The brush housing of a robot vacuum floats up and down on two pivots. This part forms the right one and joins it to the housing. Datum: the pivot's axis at the outer face of the housing's end wall; x rearward, y down, z outward, mm.
- The end wall is ABS, 2 thick, a half disc of Ø46 above (36,14.5) whose sides run on down to y26, with a Ø3.1 hole at (24,4).
- A well wall of the chassis starts at z7.5 and is 2.3 thick. Its bearing for this pivot is Ø6.3 and split at the axis: the chassis has the lower half, and the wheel housing, which is put on after the brush housing, has the upper half.
- The housing swings 6° up and 2° down.
- A jammed brush loads the pivot with up to 10 N in any direction across its axis.
- Dust and hair; no grease.
- No play is allowed between this part and the housing.
- Needed: 100,000 a year.

The pivot lies 16 mm outside the housing's end wall, so an arm has to bridge that distance. A separate piece keeps the pivot out of the housing's mould. I make it of ABS, like the housing, so that the two weld together without play.

The arm is a flat plate, 2.4 mm thick, that widens from a radius of 5.5 mm at the pivot to 7 mm on the wall. At the wall's edge 10 N × 16 mm bends a section at least 11 mm deep, which gives about 3 MPa. A pull along the arm acts 7.5 mm from the plate's middle and bends it flatwise with about 7 MPa, still little for ABS. A 3 mm peg enters the housing's hole and, with the weld fixture, sets the position.

The pivot is 6 mm thick and passes through the well's wall. A 9 mm shoulder ends 0.5 mm before that wall and limits side play. A 3.4 mm core from behind takes out the thick middle, so the pivot sinks less.

CAD program (FreeCAD, mm):

```python
"""Roller pivot arm. The housing's right pivot, drawn with z outward and so with its height flipped."""

import math
import FreeCAD as App
import Part
from FreeCAD import Vector

DRAFT = 1
WALL = 2
AXLE_Z = 34
WELL = (-65.6, 51.6, 96.5, 139.1)
MOUTH_Y = (-73, 87)
FLOAT_X = -12


def polar(r, angle, about=(0, 0), z=0):
    return Vector(about[0] + r * math.cos(math.radians(angle)), about[1] + r * math.sin(math.radians(angle)), z)


def bearing(a, b):
    return math.degrees(math.atan2(b[1] - a[1], b[0] - a[0]))


def narrowed(r, height):
    """The radius that the draft leaves at this height."""
    return r - height * math.tan(math.radians(DRAFT))


def wrap(circles, z):
    """A band drawn anticlockwise round circles (x, y, r)."""
    pairs = list(zip(circles, circles[1:] + circles[:1]))
    ways = [bearing(a, b) - math.degrees(math.acos((a[2] - b[2]) / math.dist(a[:2], b[:2]))) for a, b in pairs]
    edges = []
    for k, (a, b) in enumerate(pairs):
        turn = (ways[k] - ways[k - 1]) % 360
        edges.append(Part.Arc(*(polar(a[2], ways[k - 1] + turn * t, a, z) for t in (0, 0.5, 1))).toShape())
        edges.append(Part.LineSegment(polar(a[2], ways[k], a, z), polar(b[2], ways[k], b, z)).toShape())
    return Part.Wire(edges)


def plate(circles, height):
    """The band round the circles, extruded from z = 0 and narrowing by the draft."""
    top = [(x, y, narrowed(r, height)) for x, y, r in circles]
    return Part.makeLoft([wrap(circles, 0), wrap(top, height)], True, True)


def drafted_disc(d, z0, z1):
    return Part.makeCone(d / 2, narrowed(d / 2, z1 - z0), z1 - z0, Vector(0, 0, z0))


def trunnion(root, wall):
    """A pivot of the floating housing, from z = root to the well's wall and through it."""
    return [drafted_disc(9, root, wall - 0.5), Part.makeCylinder(3, 2.9, Vector(0, 0, wall - 0.5))]


wall, peg = WELL[2] - MOUTH_Y[1] - WALL, (12 - FLOAT_X, AXLE_Z - 30)

arm = plate([(0, 0, 5.5), (peg[0] - 2, peg[1] + 1, 7)], 2.4)
pin = Part.makeCylinder(1.5, 1.6, Vector(*peg, -1.6))
arm = arm.multiFuse(trunnion(2.4, wall) + [pin]).removeSplitter()
result = arm.cut(drafted_disc(3.4, 0, wall + 0.8))

Part.show(result)
```
